A position sensor runs alongside a round cup on each leg of a robot, and two of these parts carry it. From the cup's axis: the cup's surface is at 35 mm, and the sensor's flat back, 36 mm wide, must lie at 39 mm. The cup has one radial M4 thread for each part, in a wall 10 mm thick, right behind the middle of the sensor. Two bought clamps grip the sensor's edges. Each is 15 mm long and 5 mm thick, and is drawn down by an M4 x 12 screw 26 mm to the side of the middle; the clamps end 33 mm from it. The sensor weighs about 0.4 kg and must stay parallel to the cup. We build one machine with six legs, so twelve parts a year.

With only one thread in the cup, the shape has to stop the part from turning. I mill a hollow of 35 mm radius that wraps round the cup, so it seats squarely and can't twist about its screw.

Only 4 mm is left between cup and sensor in the middle. The fixing screw is therefore countersunk, in a 9.2 mm sink, and an M4 x 12 still gets 8 mm of thread in the cup's wall. Out at 26 mm the cup curves away and the part is over 15 mm thick. That gives room for blind M4 threads 8.5 mm deep, where the clamp screws use 7.

The part is 68 mm wide, just past the clamps, and 15 mm long, the same as they are. Aluminium 6061 is light and quick to mill, and is anodised.

The model, in build123d:

```python
"""Sensor saddle. Sits on the lower cup, whose axis is z."""

import functools
import math
from build123d import *

M3, M4, M5, M6, M8, M10, M12 = (3, 0.5), (4, 0.7), (5, 0.8), (6, 1), (8, 1.25), (10, 1.5), (12, 1.75)
M8_FINE = (8, 1)
M16_FINE = (16, 1.5)
G_EIGHTH = (9.728, 0.907)  # G1/8 to ISO 228
TAP_DRILL = {M3: 2.5, M4: 3.3, M5: 4.2, M6: 5, M8: 6.8, M10: 8.5, M12: 10.2, M8_FINE: 7, M16_FINE: 14.5, G_EIGHTH: 8.8}
CLEAR = {M3: 3.4, M4: 4.5, M5: 5.5, M6: 6.6, M8: 9, M10: 11}
CUP_D = 70
PROFILE_X = 39
SADDLE_W, SADDLE_T, SADDLE_HEEL, SADDLE_SCREW_Y = 68, 15, 12, 26
SADDLE_THREAD, SADDLE_SINK = 8.5, 9.2


def half_section(outline):
    """The sketch of a turned shape from its (radius, z) outline, closed along the axis."""
    ends = [(0, z) for r, z in (outline[-1], outline[0]) if r]
    with BuildSketch(Plane.XZ) as section:
        with BuildLine():
            Polyline(*outline, *ends, close=True)
        make_face()
    return section.sketch


def drill_point(d):
    return d / 2 / math.tan(math.radians(59))


def tap_drill_depth(thread, depth):
    return round(depth + 2 * thread[1] + 0.5, 1)


@functools.cache
def tapped(thread, depth):
    """A blind tapped hole that goes down from z = 0."""
    core, bottom = TAP_DRILL[thread], tap_drill_depth(thread, depth)
    with BuildPart() as hole:
        revolve(half_section([(thread[0] / 2, 0), (thread[0] / 2, -depth), (core / 2, -depth), (core / 2, -bottom), (0, -bottom - drill_point(core))]), Axis.Z)
    return hole.part


def facing(angle, radius, z=0.0):
    """A frame on a round's side whose z points outward."""
    return Rot(Z=angle) * Pos(radius, 0, z) * Rot(Y=90)


with BuildPart() as saddle:
    with BuildSketch():
        with Locations((SADDLE_HEEL, 0)):
            Rectangle(PROFILE_X - SADDLE_HEEL, SADDLE_W, align=(Align.MIN, Align.CENTER))
        Circle(CUP_D / 2, mode=Mode.SUBTRACT)
    extrude(amount=SADDLE_T / 2, both=True)
    with Locations(facing(0, PROFILE_X)):
        CounterSinkHole(CLEAR[M4] / 2, SADDLE_SINK / 2, PROFILE_X, 90)
        with Locations((0, SADDLE_SCREW_Y), (0, -SADDLE_SCREW_Y)):
            add(tapped(M4, SADDLE_THREAD), mode=Mode.SUBTRACT)

result = saddle.part
```
